Seals a cast side cover to a robot's shoulder, once on the left and once on the right.
- Outline of both faces, from the joint axis, y upward: the line drawn tight round circles of radius 62 at (0, 0), 40 at (0, −62) and 22 at (±28, −76).
- The shoulder's rim is 6 mm wide; the cover's wall above it is 3.5 mm.
- Five M4 screws at (0, 56), (±56, 0) and (±38, −86), each in a round boss.
- Closed gap: 0.5 mm.
- Cables and screw heads lie inside, so the middle must stay open.
- Hose water outside, still air inside.
- 600 a year.

The cover presses on a narrow wall, so the seal can be a narrow band. I cut it by laser from 0.6 mm silicone sheet; closing to 0.5 mm squeezes it by 17%.

The band follows the outline and is 4.5 mm wide. That covers the cover's 3.5 mm wall with 1 mm to spare and stays on the 6 mm rim.

The screws stand inside such a band, and their bosses need rubber beneath them. So it swells inward into a 10 mm lobe at each of the five screws, with 2.75 mm of rubber round the hole. The lobes also hold the soft band in place while the cover goes on.

The shape is symmetrical left to right, so the same piece serves both sides of the shoulder.

The part in build123d (millimetres):

```python
"""Shoulder gasket."""

import math
from collections import namedtuple
from build123d import *

WALL = 5
RIM = 6
GASKET = 0.6
CLEAR = {2: 2.4, 2.5: 2.9, 3: 3.4, 4: 4.5, 5: 5.5, 6: 6.6, 8: 9, 10: 11}


def polar(r, degrees, centre=(0, 0)):
    return centre[0] + r * math.cos(math.radians(degrees)), centre[1] + r * math.sin(math.radians(degrees))


def wrap(circles, grow=0.0):
    """The outline that a belt takes round circles (x, y, r), counter-clockwise; a negative r is hollow."""
    circles = [(x, y, r + grow) for x, y, r in circles]
    pairs = list(zip(circles, circles[1:] + circles[:1]))
    ways = [math.degrees(math.atan2(b[1] - a[1], b[0] - a[0]) - math.acos((a[2] - b[2]) / math.dist(a[:2], b[:2]))) for a, b in pairs]
    edges = []
    for k, (a, b) in enumerate(pairs):
        sweep = (ways[k] - ways[k - 1]) % 360 - 360 * (a[2] < 0)
        edges.append(Edge.make_three_point_arc(*(polar(a[2], ways[k - 1] + sweep * f, a) for f in (0, 0.5, 1))))
        edges.append(Edge.make_line(polar(a[2], ways[k], a), polar(b[2], ways[k], b)))
    return Wire(edges)


Lid = namedtuple("Lid", "rim crown height screws m")
BARREL_R = 62
SH_SIDE = [(0, 0, BARREL_R), (-28, -76, 22), (0, -62, 40), (28, -76, 22)]
SH_LID = Lid(SH_SIDE, [(0, 0, 47), (-18, -62, 14), (0, -50, 30), (18, -62, 14)], 13, [polar(BARREL_R - RIM, a) for a in (90, 180, 0)] + [(-38, -86), (38, -86)], 4)


def shape_of(outline):
    """A face from a list of circles, or from a diameter."""
    return Face(wrap(outline)) if isinstance(outline, list) else Face(Wire.make_circle(outline / 2))


def gasket(outline, way, screws, m, lobes=0):
    with BuildPart() as piece:
        with BuildSketch():
            add(shape_of(outline))
            with BuildSketch(mode=Mode.SUBTRACT):
                add(shape_of(way))
                if lobes:
                    with Locations(*screws):
                        Circle(lobes / 2, mode=Mode.SUBTRACT)
            with Locations(*screws):
                Circle(CLEAR[m] / 2, mode=Mode.SUBTRACT)
        extrude(amount=GASKET)
    return piece.part


lid = SH_LID

result = gasket(lid.rim, [(x, y, r - WALL + 0.5) for x, y, r in lid.rim], lid.screws, lid.m, CLEAR[lid.m] + 5.5)
```
